Design the seat between a fan motor and the bridge that carries it. Motor, wheel and seat must leave the box upward as one, through a round opening of 444 mm on the fan's axis.

Datum: fan axis on the bridge's upper face. The bridge is flat, 150 mm wide in x, and has M5 threads at (±66, ±192). The motor's foot is 102 mm across and has four M5 threads on a 70 mm circle, at 45° to the axes, open downward. It must sit at z = 15, hard and without rubber, because the wheel runs with only 3.5 mm of gap to a fixed ring. The wheel's radius is 190 mm, and a driver has to pass it from above.

Motor and wheel weigh about 4 kg and turn at up to 1,150 rpm. 1,500 a year.

The motor's screws enter from below, so their heads need room above the bridge. A hat section gives it: the raised top puts the motor at 15 mm and leaves 13 mm beneath, while a head with its washer takes 4.5 mm.

I fold it from 2 mm galvanised steel, since all of the wheel's unbalance passes through this one sheet. The top is 110 mm wide outside. After the bends, 102 mm stays flat, just the width of the motor's foot. Flanges on both sides bring the width to the bridge's 150 mm.

At 404 mm long, the piece measures 431 mm across its corners and passes the 444 mm opening. The four outer holes lie 203 mm from the axis, outside the wheel's rim and inside the opening, so a driver reaches them straight down. All eight holes are 5.5 mm.

CAD program (FreeCAD, mm):

```python
"""Motor mount."""

from math import cos, radians, sin

import FreeCAD as App
import Part
from FreeCAD import Vector

DECK_Z = 145
BRIDGE_W = 150
MOUNT_L, MOUNT_W, MOUNT_H, MOUNT_T = 404, 110, 15, 2
MOUNT_PITCH = 132, 384  # a driver reaches these screws between the wheel's rim and the roof's opening
STATOR_PCD = 70
MOTOR_Z = DECK_Z + MOUNT_H  # bolted down hard, so that the wheel keeps its gap


def grid(x, y, z=0):
    return [App.Placement(Vector(i * x / 2, j * y / 2, z), App.Rotation()) for i in (-1, 1) for j in (-1, 1)]


def circle(radius, count, z=0, start=0):
    angles = [radians(start + i * 360 / count) for i in range(count)]
    return [App.Placement(Vector(radius * cos(a), radius * sin(a), z), App.Rotation()) for a in angles]


UNDER = App.Placement(Vector(), App.Rotation(Vector(1, 0, 0), 180))
DECK = App.Placement(Vector(0, 0, DECK_Z), App.Rotation())
MOTOR_SCREWS = [p * UNDER for p in circle(STATOR_PCD / 2, 4, MOTOR_Z - MOUNT_T, 45)]
MOUNT_SCREWS = grid(*MOUNT_PITCH, DECK_Z + MOUNT_T)
M5_HOLE = 5.5


def holes(place, fasteners, d):
    """The holes that these fasteners need in a piece at that place."""
    punch = Part.makeCylinder(d / 2, 7, Vector(0, 0, -4))
    return [punch.transformed((place.inverse() * p).toMatrix()) for p in fasteners]


def bend(sheet, radius, corners):
    """Round the lengthwise edges that run through these corners of the section."""
    centres = [Vector(side * x, 0, z) for x, z in corners for side in (-1, 1)]
    edges = [e for e in sheet.Edges if any(e.CenterOfMass.isEqual(c, 1e-3) for c in centres)]
    return sheet.makeFillet(radius, edges)


x, t = MOUNT_W / 2, MOUNT_T
upper = [(BRIDGE_W / 2, t), (x, t), (x, MOUNT_H), (-x, MOUNT_H), (-x, t), (-BRIDGE_W / 2, t)]
lower = [(-BRIDGE_W / 2, 0), (t - x, 0), (t - x, MOUNT_H - t), (x - t, MOUNT_H - t), (x - t, 0), (BRIDGE_W / 2, 0)]
points = [Vector(px, -MOUNT_L / 2, pz) for px, pz in upper + lower]
mount = Part.Face(Part.makePolygon(points + points[:1])).extrude(Vector(0, MOUNT_L, 0))
mount = bend(mount, 2 * t, [(x, MOUNT_H), (x - t, 0)])  # outside of the bends
mount = bend(mount, t, [(x, t), (x - t, MOUNT_H - t)])  # inside of the bends
mount = mount.cut(holes(DECK, MOTOR_SCREWS + MOUNT_SCREWS, M5_HOLE))

result = mount
Part.show(result)
```
